A gridded ion source has grids that lift out from the front for cleaning. This part carries the screen grid's voltage from a fixed lead to the grid's support ring, with no wire to undo.

- It sits on two insulated M4 studs. Measured from the source's axis, they stand at (170, 0) and (182.3, -25.2) mm; the lead feeds the first.
- The ring's flat rear face lies 12.8 mm ahead of the studs' seats, which are 14 mm across. It is free for contact between radii of 150 and 162 mm, on the line from the second stud through the first.
- The ring arrives along the axis and slides outward by about 1 mm as it warms.
- Contact force: 3 to 5 N.
- Current 0.7 A at 1,200 V. An earthed plate lies 3 mm behind the seats.
- High vacuum, up to 350 °C.
- 40 a year.

The ring must meet the contact blind, so I use a leaf spring that rises to it. With the grids out the leaf lies bare, so the 1,200 V supply is locked off and the lead earthed before anyone reaches in. It is laser cut from 0.5 mm spring-temper nickel alloy 625 strip, which stays springy at 350 °C, and then bent.

- **Aim:** two 4.5 mm holes, 28 mm apart, fit both studs. On one stud the leaf could turn toward earthed parts.
- **Reach:** the crest lies 38 mm beyond the first stud, at a radius of 157 mm, so the 8 mm wide leaf lands wholly on the ring.
- **Force:** the ring presses the leaf back over the edge of its seat, 7 mm from the stud. With 31 mm free beyond that edge, the stiffness is 3 × 207,000 × 0.083 / 31³ = 1.7 N/mm. The ramp is drawn as it sits, at 30°. It is formed about 2.5 mm higher, which gives 4.3 N.
- **Crest:** it is rounded and a 4 mm tail bends back down, so the leaf's cut end stays off the sliding ring.
- **Current:** beside a hole 1.75 mm² remains, so 0.7 A is only 0.4 A/mm².

The model, in OpenSCAD:

```openscad
// Screen contact. The origin is the first stud's centre, on its seat;
// x runs from the second stud through the first, z toward the ring.

$fn = 96;

CLEAR_4 = 4.5;  // clearance hole
BODY_L = 260;
COVER_T = 3;
GRID_T = 0.5;
GRID_GAP = 0.9;
BALL_D = 6;
SUPPORT_SEAT_D = 5;
SUPPORT_T = 6;
PLATE_T = 16;
BUSH_HEAD_T = 3;
SPACER_T = 8;
SPACER_Z = 200;
LEAF_T = 0.5;
LEAF_BEND = 2;
LEAF_HEEL = 6;
LEAF_TAIL = 4;
CONTACT_PITCH = 28;  // the second stud, so far behind the first, keeps the leaf's aim
COVER_Z = BODY_L - COVER_T;
PLATE_Z = COVER_Z - PLATE_T;
SUPPORT_BALL_RISE = sqrt(pow(BALL_D, 2) - pow(SUPPORT_SEAT_D, 2)) / 2;
ACCEL_SUPPORT_Z = PLATE_Z - 2 * SUPPORT_BALL_RISE - SUPPORT_T;
ACCEL_Z = ACCEL_SUPPORT_Z - GRID_T;
SCREEN_Z = ACCEL_Z - GRID_GAP - GRID_T;
SCREEN_SUPPORT_Z = SCREEN_Z - SUPPORT_T;
SPACER_FRONT_Z = SPACER_Z + SPACER_T;
CONTACT_Z = SPACER_FRONT_Z + BUSH_HEAD_T;
BEND_STEPS = 24;
eps = 0.01;

// Corners of a leaf's middle line: heel, foot of the ramp, crest, tail.
function leaf_path(screws, reach, rise, slope) =
    let (
        crest = rise - LEAF_T / 2 + (LEAF_BEND + LEAF_T / 2) * (1 / cos(slope) - 1),
        foot = reach - (crest - LEAF_T / 2) / tan(slope)
    )
    [
        [min(screws) - LEAF_HEEL, LEAF_T / 2],
        [foot, LEAF_T / 2],
        [reach, crest],
        [reach + LEAF_TAIL * cos(slope), crest - LEAF_TAIL * sin(slope)]
    ];

function arc(centre, r, from, to) =
    [for (i = [0 : BEND_STEPS])
        let (a = from + (to - from) * i / BEND_STEPS)
        centre + r * [cos(a), sin(a)]];

// One face of the leaf, heel to tail, at distance d above the middle line.
function leaf_face(path, slope, d) =
    let (
        r = LEAF_BEND + LEAF_T / 2,
        foot_centre = path[1] + [-r * tan(slope / 2), r],
        crest_centre = path[2] - [0, r / cos(slope)]
    )
    concat(
        [path[0] + [0, d]],
        arc(foot_centre, r - d, -90, -90 + slope),
        arc(crest_centre, r + d, 90 + slope, 90 - slope),
        [path[3] + d * [sin(slope), cos(slope)]]
    );

module leaf(width, screws, reach, rise, slope) {
    path = leaf_path(screws, reach, rise, slope);
    top = leaf_face(path, slope, LEAF_T / 2);
    bottom = leaf_face(path, slope, -LEAF_T / 2);

    difference() {
        rotate([90, 0, 0])
            linear_extrude(height = width, center = true)
                polygon(concat(bottom, [for (i = [len(top) - 1 : -1 : 0]) top[i]]));
        for (x = screws)
            translate([x, 0, -eps])
                cylinder(d = CLEAR_4, h = LEAF_T + 2 * eps);
    }
}

leaf(
    width = 8,
    screws = [0, -CONTACT_PITCH],
    reach = 38,
    rise = SCREEN_SUPPORT_Z - CONTACT_Z,
    slope = 30
);
```
